- Shaft of a gimbal's direct-drive motors. One design serves all three axes, so 4,500 a year.
- Datum: outer face of the first bearing.
- Two ball bearings, 5 mm bore, span 0 to 9.8 mm. Their inner rings are 5.9 mm across at the face and are bonded to the shaft. Round them the shields, out to 7.2 mm across, are set back 0.15 mm. The shaft must pull the first one towards the second.
- Beyond them come a shim and a wave washer, together 0.6 mm high when the preload is right.
- Then the rotor's cap, with a 4.95 mm bore, 3.1 mm deep to a floor. It is pressed on, and this press sets the preload.
- Three leads run through the middle in a sleeve 4.1 mm outside.
- Beyond the first bearing, 1.1 mm is free.
- Worst load: 3.2 N sideways, 47 mm beyond the second bearing's middle.

The leads want the largest bore and the bearings fix the outside, so the wall is thin: 4.98 mm over a 4.1 mm bore leaves 0.44 mm. The worst bending, 3.2 × 47 = 150 N mm, gives 23 MPa at the second bearing. Stainless 420, hardened to 50 HRC and ground, takes this easily and resists rust.

At 4.98 mm the shaft slides through the bearings with room for the bond, yet is 0.03 mm tight in the cap. A head 6 mm across and 0.6 mm thick pulls on the first inner ring. Its rim reaches 0.05 mm past the ring, and clears the shield by the 0.15 mm that this is set back. A groove 0.5 mm wide beside it lets the grinding wheel run out.

From the head's face to the far end is 13.5 mm: 9.8 of bearings, 0.6 of washers and 3.1 of cap. Pressed home on the cap's floor, this length sets the preload, so both faces are cut in one chucking.

CAD program (build123d, mm):

```python
"""Motor shaft. z = 0 is the motor's mounting face; the outer face of the first bearing is at z = 1.1."""

from build123d import *

LEAD_IN, EDGE_BREAK = 0.3, 0.2
BOND = 0.02
BEARING_BORE = 5
BEARING_Z = (1.1, 8.4)
SHAFT_D = BEARING_BORE - BOND
SHAFT_BORE, SHAFT_HEAD_D, SHAFT_HEAD_T = 4.1, 6, 0.6
SHAFT_END, SHAFT_TOP = BEARING_Z[0] - SHAFT_HEAD_T, 14.6  # its top stops on the floor of the cap's seat
RELIEF_D, RELIEF_W = 4.85, 0.5  # run-out for the grinding wheel


def half_section(corners):
    """The section of a round piece, from (radius, height) corners."""
    with BuildSketch(Plane.XZ) as section:
        with BuildLine():
            Polyline(*corners, close=True)
        make_face()
    return section.sketch


def shaft_outline():
    """Head, relief and journal, and the lead-in for bearings and cap."""
    r, head, shoulder = SHAFT_D / 2, SHAFT_HEAD_D / 2, BEARING_Z[0]
    return [(head - EDGE_BREAK, SHAFT_END), (head, SHAFT_END + EDGE_BREAK), (head, shoulder), (RELIEF_D / 2, shoulder), (RELIEF_D / 2, shoulder + RELIEF_W),
            (r, shoulder + RELIEF_W), (r, SHAFT_TOP - LEAD_IN), (r - LEAD_IN / 2, SHAFT_TOP)]


bore = SHAFT_BORE / 2
with BuildPart() as shaft:
    revolve(half_section([(bore, SHAFT_END + EDGE_BREAK), (bore + EDGE_BREAK, SHAFT_END), *shaft_outline(), (bore, SHAFT_TOP)]), Axis.Z)

result = shaft.part
```
